Users will bore this gripping jaw on their own lathe to suit the work; we supply it as a blank, three to a chuck, 3,000 a year. The serration's pitch line is z = 0. x = 0 is the outer screw, with the chuck's centre at x = -75.5.

The master jaw below is 30 mm wide, with 1.5 mm x 60 degree teeth out to x = 11.5. A nut's tongue, 11.9 mm wide, stands up to z = 4.5. Two M10 x 25 screws at x = 0 and -20 go into it; they need at least 15 mm of thread.

The jaw can be set 9 mm inward or 3 mm outward, or turned round, and closes by 1.85 mm. Set inward, three must meet on a 3 mm bar. Bored, they must take a 150 mm disc. Each grips with 12.2 kN. A grease nipple stands 16.4 mm to one side. Height is limited to 55 mm, and weight costs grip at speed.

It has to be cut by the user, so it stays soft: C45, milled, with outline, groove and teeth in one holding so that they agree.

The blank is 30 mm wide, like the jaw below it, and 36 mm high. It runs 80.5 mm from a heel at x = 16.5 to a nose at x = -64. The nose is a 60 degree point with a 2.5 mm flat. Set 9 mm inward, it opens to 2.5 mm from the centre, so three noses close on 3 mm bar. The point also saves weight. For a 150 mm disc the user bores a step at 75 mm radius; the outer counterbore cuts into it.

The screws sit in counterbores 25 mm deep. That puts 18.5 mm of thread in the nut and leaves 15 mm above the heads for boring. A groove 12 mm wide and 5.5 mm deep fits over the tongue with 1 mm to spare.

The part in build123d (millimetres):

```python
"""Top jaw. A soft blank, to be bored on the chuck for the work."""

from math import radians, tan
from build123d import *

EDGE = 0.5  # edge breaks and lead-ins
CLEARANCE = {4: 4.5, 5: 5.5, 6: 6.6, 10: 11, 12: 13.5}  # ISO 273 medium
TOOTH_PITCH, TOOTH_ANGLE, TOOTH_LAND = 1.5, 60, 0.25
TOOTH_ROOT = TOOTH_PITCH / 4 / tan(radians(TOOTH_ANGLE / 2))  # from the pitch line up to the roots: these teeth point down
TOOTH_TIP = TOOTH_ROOT - TOOTH_LAND / 2 / tan(radians(TOOTH_ANGLE / 2))  # from the pitch line down to the tips
MASTER_END = 87
TEE_W = 12
TOP_W, TOP_H, TOP_BREAK, TOP_HEEL_R = 30, 36, 0.3, 92
TOP_FIRST_R = MASTER_END + 3.5 * TOOTH_PITCH  # its first groove, outside the master jaw's end
TOP_NOSE_R, NOSE_FLAT, NOSE_ANGLE = 11.5, 2.5, 60  # the pointed nose is light, and lets the three meet on a 2 mm bar
TOP_L = TOP_HEEL_R - TOP_NOSE_R
GROOVE_DEPTH = 5.5
JAW_M = 10
JAW_SCREW_R = 75.5
JAW_SCREW_SPACING = 20
JAW_CBORE_D, JAW_CBORE = 17, 25  # leaves 15 mm to bore above the screws' heads
TOP_FIRST = TOP_FIRST_R - JAW_SCREW_R
TOP_HEEL = TOP_HEEL_R - JAW_SCREW_R
TOP_TEETH = int(TOP_L / TOOTH_PITCH) + 1
JAW_HOLES = [(0, 0), (-JAW_SCREW_SPACING, 0)]
DOWNWARD = (Align.CENTER, Align.CENTER, Align.MAX)


def outline(plane, points):
    with BuildSketch(plane) as sketch:
        with BuildLine():
            Polyline(*points, close=True)
        make_face()
    return sketch.sketch


def serration(first, count, pitch_z, way):
    """The vee grooves of a jaw, from x = first inward; way is 1 where the teeth point to +z."""
    half = TOOTH_PITCH / 2 - TOOTH_LAND / 4
    rise = half / tan(radians(TOOTH_ANGLE / 2))
    root = pitch_z - way * TOOTH_ROOT
    with BuildSketch(Plane.XZ) as grooves:
        with Locations(*[(first - k * TOOTH_PITCH, root) for k in range(count)]):
            Polygon((0, 0), (way * half, way * rise), (-way * half, way * rise), align=None)
    return grooves.sketch


def top_jaw_plan():
    """Half of the top jaw's outline, from heel to nose."""
    side, nose = TOP_W / 2, TOP_HEEL - TOP_L
    return [(TOP_HEEL, side - EDGE), (TOP_HEEL - EDGE, side), (nose + (side - NOSE_FLAT / 2) / tan(radians(NOSE_ANGLE / 2)), side), (nose, NOSE_FLAT / 2)]


plan = top_jaw_plan()
with BuildPart() as jaw:
    extrude(outline(Plane.XY.offset(-TOOTH_TIP), [*plan, *[(x, -y) for x, y in reversed(plan)]]), amount=TOP_H + TOOTH_TIP, dir=(0, 0, 1))
    chamfer(jaw.edges().group_by(Axis.Z)[-1], TOP_BREAK)
    with Locations((0, 0, GROOVE_DEPTH)):
        Box(2 * TOP_L, TEE_W, TOP_H, align=DOWNWARD, mode=Mode.SUBTRACT)
    with Locations(*[(*p, TOP_H) for p in JAW_HOLES]):
        CounterBoreHole(CLEARANCE[JAW_M] / 2, JAW_CBORE_D / 2, JAW_CBORE)
    extrude(serration(TOP_FIRST, TOP_TEETH, 0, -1), amount=TOP_W, both=True, mode=Mode.SUBTRACT)

result = jaw.part
```
